- Job: the cooking plate of an electric griddle. It is flat on one face and ribbed on the other, and is turned over about its long axis x.
- Datum: plate centre, z = 0 on the middle plane.
- Heater: 6.5 mm tube, 1800 W, on z = 0. Long runs at y = ±15.5 and ±93, loops out to x = -179, ends leaving at x = +206, y = ±11.5.
- Temperature probe: 8 mm, along x at y = z = 0, from the right, its tip at x = 155.
- Handles: M5 screws along x at y = ±87, reaching in to x = ±186.5, through 10 mm spacer tubes that end at x = ±195.
- Scraper: 12 mm notches, 10 mm deep, at 15.5 mm pitch.
- Each surface at least 340 x 220 mm. The plate lies 0.5° lower at -x, where fat must leave into a tray below.
- Room: x ±206, y ±140, z ±18.
- 3 kg of food; 230 °C; washed in a sink.
- 60,000 a year.

The heater has to give its heat to both faces, so the plate is aluminium A380, die cast round the tube, then drilled, tapped and given a non-stick coat. The slab is 4 mm thick. About 2 mm of metal covers the tube, and the jackets over its long runs take the place of four ribs. The other ribs are 4.2 mm wide at the root and 6.7 mm high at the scraper's 15.5 mm pitch, drafted to leave the die.

A rim stands 12 mm to each side of the middle plane, so either face holds its fat. Five 12 mm slots and two small holes at x = -166 let it out at the low end; the ribs at y = ±62 and ±77.5 start later and leave a gutter.

Solid bosses carry the M5 threads, 12.5 mm deep, with a seat sunk 1 mm for each spacer. The probe's hole is 8.1 mm wide and 46 mm deep, with a countersink to lead the probe in.

CAD program (FreeCAD, mm):

```python
"""Plate."""

import math

import FreeCAD as App
import Part
from FreeCAD import Vector

SIDES = (-1, 1)
PLATE_L, PLATE_W, RIM_H, RIM_T, FACE_Z, SLAB_T, CAST_DRAFT = 384, 254, 12, 3.6, 5.5, 4, 3
FLANGE_W, FLANGE_Y, FLANGE_T = 10, 75, 3.5
DRAIN_X, DRAIN_W, DRAINS, DRAIN_HOLE_Y = -166, 12, [(0, 24), (-41, 37), (41, 37), (-102, 20), (102, 20)], 77
RIB_PITCH, RIB_END, RIB_W, RIB_Z, JACKET_Z = 15.5, 160, 4.2, -5.2, -5
RIB_STARTS = {0: -152, 2: -152, 3: -152, 4: -130, 5: -112, 7: -152}  # from the middle outward; short ones leave a gutter to the drains
HEATER_RUN_YS = (6 * RIB_PITCH, RIB_PITCH)  # its jacket stands in for these ribs
HEATER_D, HEATER_TURN_XS, HEATER_GAP_YS, PIN_Y = 6.5, (168, -106, 130), (66, 17.25), 11.5
STUD_XS, STUD_Y, STUD_D, STUD_SPLAY = (-100, -28, 44, 116), 42, 2, 55
PROBE_MOUTH, PROBE_BOSS_D = 199, 12
PROBE_HOLE, PROBE_DEPTH, PROBE_LEAD_IN = 8.1, 46, 10
SPACER_Y = 87
SPACER_D = 10
SPACER_X = 195
SPACER_L = 12
SPACER_BOSS_D = 14
SPACER_SINK = 1
SPACER_SEATS = [(sx, sy * SPACER_Y) for sx in SIDES for sy in SIDES]
HANDLE_THREAD = 5
HANDLE_THREAD_L = 12.5
TAP_DRILL = 4.2
TAP_DRILL_L = 15
HANDLE_X = SPACER_X + SPACER_L
X_AXIS, Z_AXIS = Vector(1, 0, 0), Vector(0, 0, 1)


def frustum(a, b, height, da, db):
    """A block of half sides a and b, narrower at the top by da and db on each side."""
    wedge = Part.makeWedge(-a, 0, -b, db - b, da - a, a, height, b, b - db, a - da)
    return wedge.rotated(Vector(), X_AXIS, 90)


def cone_sector(x, y, r, height, inset, start, sweep):
    cone = Part.makeCone(r, r - inset, height, Vector(x, y, 0), Z_AXIS, sweep)
    return cone.rotated(Vector(x, y, 0), Z_AXIS, start)


def stand(solid, x, y, z0, z1):
    """Put the foot of a solid at z0, with its top toward z1, up or down."""
    if z1 < z0:
        solid = solid.rotated(Vector(), X_AXIS, 180)
    return solid.translated(Vector(x, y, z0))


def draft_inset(z0, z1, draft):
    return abs(z1 - z0) * math.tan(math.radians(draft))


def pad(x0, x1, y0, y1, z0, z1, r, draft):
    """A drafted block or pocket; peg and oblong are its round and slot-shaped kin."""
    a, b, height = (x1 - x0) / 2, (y1 - y0) / 2, abs(z1 - z0)
    inset = draft_inset(z0, z1, draft)
    if r:
        quadrants = [(1, 1, 0), (-1, 1, 90), (-1, -1, 180), (1, -1, 270)]
        corners = [
            cone_sector(sx * (a - r), sy * (b - r), r, height, inset, start, 90) for sx, sy, start in quadrants
        ]
        cross = [frustum(a, b - r, height, inset, 0), frustum(a - r, b, height, 0, inset)]
        solid = cross[0].multiFuse(cross[1:] + corners).removeSplitter()
    else:
        solid = frustum(a, b, height, inset, inset)
    return stand(solid, (x0 + x1) / 2, (y0 + y1) / 2, z0, z1)


def peg(x, y, d, z0, z1, draft):
    cone = Part.makeCone(d / 2, d / 2 - draft_inset(z0, z1, draft), abs(z1 - z0))
    return stand(cone, x, y, z0, z1)


def oblong(x, y, length, width, angle, z0, z1, draft):
    r, height, inset = width / 2, abs(z1 - z0), draft_inset(z0, z1, draft)
    reach = length / 2 - r
    ends = [cone_sector(s * reach, 0, r, height, inset, -90 * s, 180) for s in SIDES]
    solid = frustum(reach, r, height, 0, inset).multiFuse(ends).removeSplitter()
    return stand(solid.rotated(Vector(), Z_AXIS, angle), x, y, z0, z1)


def rod(d, x0, x1, y=0):
    cylinder = Part.makeCylinder(d / 2, abs(x1 - x0))
    # lays the axis along x and the seam toward +y, where webs and flanges hide it
    cylinder.Placement = App.Placement(Vector(min(x0, x1), y, 0), App.Rotation(Vector(1, 1, 1), 120))
    return cylinder


def level_faces(shape):
    """The horizontal faces, from the smallest to the largest."""
    return sorted((f for f in shape.Faces if f.BoundBox.ZLength < 0.01), key=lambda f: f.Area)


def heater_path(end):
    """Four runs on the ribs' pitch. It loops round two drain slots, so that it dams no grease; its ends and its middle turn lie round the probe."""
    r, tight, (x, left, right) = 2 * RIB_PITCH, 2 * HEATER_D, HEATER_TURN_XS
    (outer, inner), (outer_run, inner_run) = HEATER_GAP_YS, HEATER_RUN_YS
    jog_x = (left + DRAIN_X + 6) / 2
    half = [
        (end, PIN_Y),
        (x + tight, PIN_Y),
        (x, PIN_Y + tight),
        (x, outer_run - r),
        (x - r, outer_run),
        (left, outer_run),
        (jog_x, (outer_run + outer) / 2),
        (DRAIN_X + 6, outer),
        (DRAIN_X, outer),
        (DRAIN_X - tight, outer - tight),
        (DRAIN_X - tight, inner + tight),
        (DRAIN_X, inner),
        (DRAIN_X + 6, inner),
        (jog_x, (inner_run + inner) / 2),
        (left, inner_run),
        (right, inner_run),
    ]
    points = half + [(px, -py) for px, py in reversed(half)]
    edges = []
    heading = None
    for (x0, y0), (x1, y1) in zip(points, points[1:]):
        start, stop = Vector(x0, y0, 0), Vector(x1, y1, 0)
        length = (stop - start).Length
        chord = (stop - start) * (1 / length)
        if y0 == y1 or x0 == x1 != right:  # the middle turn, at right, is an arc
            edges.append(Part.LineSegment(start, stop).toShape())
            heading = chord
        else:  # an arc that sets out along the heading
            along = heading.dot(chord)
            middle = start + (heading + chord) * (length / (2 * (1 + along)))
            edges.append(Part.Arc(start, middle, stop).toShape())
            heading = chord * (2 * along) - heading
    return Part.Wire(edges)


def jacket_section():
    """The aluminium round the heater, about the tube's axis."""
    bead, top, r = HEATER_D / 2 + 2, FACE_Z - SLAB_T + 0.5, 4.2
    shoulder, corner = Vector(0, bead + 0.2, top), Vector(0, bead - 0.3, JACKET_Z)
    up, inward = (shoulder - corner).normalize(), Vector(0, -1, 0)
    half = up.getAngle(inward) / 2
    reach = r / math.tan(half)
    side = [
        shoulder,
        corner + up * reach,
        corner + (up + inward).normalize() * (r / math.sin(half) - r),
        corner + inward * reach,
    ]
    a0, a1, a2, a3 = side
    b0, b1, b2, b3 = [Vector(0, -p.y, p.z) for p in side]
    outline = [
        Part.LineSegment(a0, a1),
        Part.Arc(a1, a2, a3),
        Part.LineSegment(a3, b3),
        Part.Arc(b3, b2, b1),
        Part.LineSegment(b1, b0),
        Part.LineSegment(b0, a0),
    ]
    return Part.Wire([curve.toShape() for curve in outline])


def heater_studs():
    """Welded to the sheath in splayed pairs, they centre it in the die's groove, where the melt presses it down. Their tips end flush in the jacket's flanks."""
    splay = math.radians(STUD_SPLAY)
    along = [(Vector(x, s * y, 0), Vector(0, 1, 0)) for x in STUD_XS for y in HEATER_RUN_YS for s in SIDES]
    across = [
        (Vector(x, s * STUD_Y, 0), Vector(1, 0, 0))
        for x in (DRAIN_X - 2 * HEATER_D, HEATER_TURN_XS[0])
        for s in SIDES
    ]
    studs = []
    for place, sideways in along + across:
        for s in SIDES:
            lean = sideways * (s * math.sin(splay)) - Z_AXIS * math.cos(splay)
            # from inside the sheath to just beyond the flank, to open the hole there
            studs.append(Part.makeCylinder(STUD_D / 2, HEATER_D - STUD_D, place + lean * STUD_D, lean))
    return studs


def make_heater():
    end = HANDLE_X - 1
    section = Part.Wire([Part.Circle(Vector(end, PIN_Y, 0), X_AXIS, HEATER_D / 2).toShape()])
    return [heater_path(end).makePipeShell([section], True, False)] + heater_studs()


def plate_well(z0, z1):
    x, y = PLATE_L / 2 - RIM_T + 1.3, PLATE_W / 2 - RIM_T + 1.3
    return pad(-x, x, -y, y, z0, z1, 3, 6)


def plate_casting():
    """With the heater's room and the holes still filled."""
    x, y, under, bead = PLATE_L / 2, PLATE_W / 2, FACE_Z - SLAB_T, HEATER_D / 2 + 2
    ribs = {s * k * RIB_PITCH: start for k, start in RIB_STARTS.items() for s in SIDES}

    plate = pad(-x, x, -y, y, 0, RIM_H, 5, 2).fuse(pad(-x, x, -y, y, 0, -RIM_H, 5, 2))
    flanges = [(-x - FLANGE_W, 0, -FLANGE_Y, FLANGE_Y), (0, x + FLANGE_W, -FLANGE_Y, -PIN_Y), (0, x + FLANGE_W, PIN_Y, FLANGE_Y)]  # toward the handles
    for flange in flanges:
        for s in SIDES:
            plate = plate.fuse(pad(*flange, 0, s * FLANGE_T / 2, 2, CAST_DRAFT))
    plate = plate.cut(plate_well(RIM_H, FACE_Z)).cut(plate_well(-RIM_H, under))
    plate = plate.makeFillet(1.5, [e for f in level_faces(plate)[-2:] for e in f.Edges])

    plate = plate.multiFuse([  # grill ribs
        oblong((start + RIB_END) / 2, at, RIB_END - start, RIB_W, 0, under, RIB_Z, 5.5)
        for at, start in ribs.items()
    ])
    underside = level_faces(plate)[-2]
    rim = underside.OuterWire
    roots = [e for w in underside.Wires if not w.isSame(rim) for e in w.Edges]
    tips = [e for e in plate.Edges if abs(e.CenterOfMass.z - RIB_Z) < 0.01]
    plate = plate.makeFillet(0.8, roots + tips)

    section = jacket_section().translated(Vector(x - 2, PIN_Y, 0))
    jacket = heater_path(x - 2).makePipeShell([section], True, False)  # jacket round the heater
    plate = plate.fuse(jacket)

    for s, at in SPACER_SEATS:  # a boss with a flat, sunk seat for each spacer
        plate = (
            plate.fuse(oblong(s * (x - 8.5), at, 15, 10, 0, under, -4.8, CAST_DRAFT))
            .fuse(rod(SPACER_BOSS_D, s * (x - 1), s * (SPACER_X + SPACER_SINK), at))
            .cut(rod(SPACER_D + 0.3, s * SPACER_X, s * HANDLE_X, at))
        )

    for s in SIDES:  # collars and webs
        plate = plate.fuse(rod(2 * bead, x - 2, x + FLANGE_W + 1, s * PIN_Y))
        plate = plate.fuse(pad(x - 2, PROBE_MOUTH - 0.5, -PIN_Y, PIN_Y, 0, s * 4, 0, CAST_DRAFT))
    plate = plate.fuse(rod(PROBE_BOSS_D, x - 1.5, PROBE_MOUTH))
    plate = plate.fuse(pad(PROBE_MOUTH - PROBE_DEPTH - 5, x - 1, -6.8, 6.8, under, -6.2, 2, CAST_DRAFT))

    for at, length in DRAINS:
        plate = plate.cut(oblong(DRAIN_X, at, length, DRAIN_W, 90, FACE_Z, under, 6))
    for s in SIDES:
        plate = plate.cut(peg(DRAIN_X, s * DRAIN_HOLE_Y, 9, FACE_Z, under, 6))
    return plate


plate = plate_casting().cut(make_heater())
plate = plate.cut(rod(PROBE_HOLE, PROBE_MOUTH, PROBE_MOUTH - PROBE_DEPTH))
plate = plate.cut(Part.makeCone(PROBE_LEAD_IN / 2, 0, PROBE_LEAD_IN / 2, Vector(PROBE_MOUTH, 0, 0), Vector(-1, 0, 0)))
for d, depth in ((HANDLE_THREAD, HANDLE_THREAD_L), (TAP_DRILL, TAP_DRILL_L)):
    for s, at in SPACER_SEATS:
        plate = plate.cut(rod(d, s * SPACER_X, s * (SPACER_X - depth), at))

result = plate.removeSplitter()
Part.show(result)
```
